In a rivet nut plier a rocking cross pin passes the lever's lift to a pulling rod that must also spin. Design that pin.

- It sits across two lever cheeks, each 2.5 mm thick, 11.2 mm apart inside and 16.2 mm outside. Fixed walls 17 mm apart close off both ends.
- The cheeks also have a 5.7 mm pivot hole, 11.4 mm from this pin's axis. At least 2.5 mm of cheek must remain between the holes.
- The rod's 7 mm neck passes through at right angles. Its 10.7 mm collar, with a 0.8 mm fillet underneath, rests on top and pulls down with 9 kN.
- A socket face is fixed to the rod 10.95 mm below the collar. The rod needs 0.5 to 1 mm of end float.
- It rocks 30 degrees each squeeze, greased, for 20,000 squeezes. 50,000 are needed yearly.

The cheek's web caps the hole at about 12 mm, and the 7.2 mm cross hole for the rod eats into the pin, so I go close to the cap: 11.5 mm diameter, with 2.15 mm of steel either side of the hole. The length is 16.4 mm, and the walls keep it in without a clip.

A flat seat is cut 4.5 mm above the axis. From there to the pin's underside is 10.25 mm, which leaves 0.7 mm of float. The seat is only 7.2 mm wide and its 8.6 mm countersink, which clears the collar's fillet, is wider than that. So the collar bears only at the two ends, next to the cheeks, and bends the pin little. The contact is about 17 mm², some 530 MPa, so the pin is 42CrMo4 hardened to 48 HRC. It is turned from bar, milled and cross drilled, then tumbled and blackened.

The part in FreeCAD (millimetres):

```python
"""Trunnion."""

import FreeCAD as App
import Part
from FreeCAD import Vector

PLAY = 0.2
EDGE = 0.5
TRUNNION_D, TRUNNION_L, SEAT_D, SEAT_H, SINK_D = 11.5, 16.4, 12, 4.5, 8.6  # the narrow seat bears at its ends only, next to the lever's cheeks
JOURNAL_D = 7

trunnion = Part.makeCylinder(
    TRUNNION_D / 2, TRUNNION_L, Vector(0, -TRUNNION_L / 2, 0), Vector(0, 1, 0)
)
rims = [e for e in trunnion.Edges if isinstance(e.Curve, Part.Circle)]
trunnion = trunnion.makeChamfer(EDGE / 2, rims)
seat = Part.makeCylinder(SEAT_D / 2, SEAT_H, Vector(0, 0, SEAT_H))

hole = Part.makeCylinder(
    (JOURNAL_D + PLAY) / 2, SEAT_H + TRUNNION_D, Vector(0, 0, -TRUNNION_D)
)
sink = Part.makeCone(0, SINK_D / 2, SINK_D / 2, Vector(0, 0, SEAT_H - SINK_D / 2))

result = trunnion.cut(seat).cut(hole.fuse(sink)).removeSplitter()
Part.show(result)
```
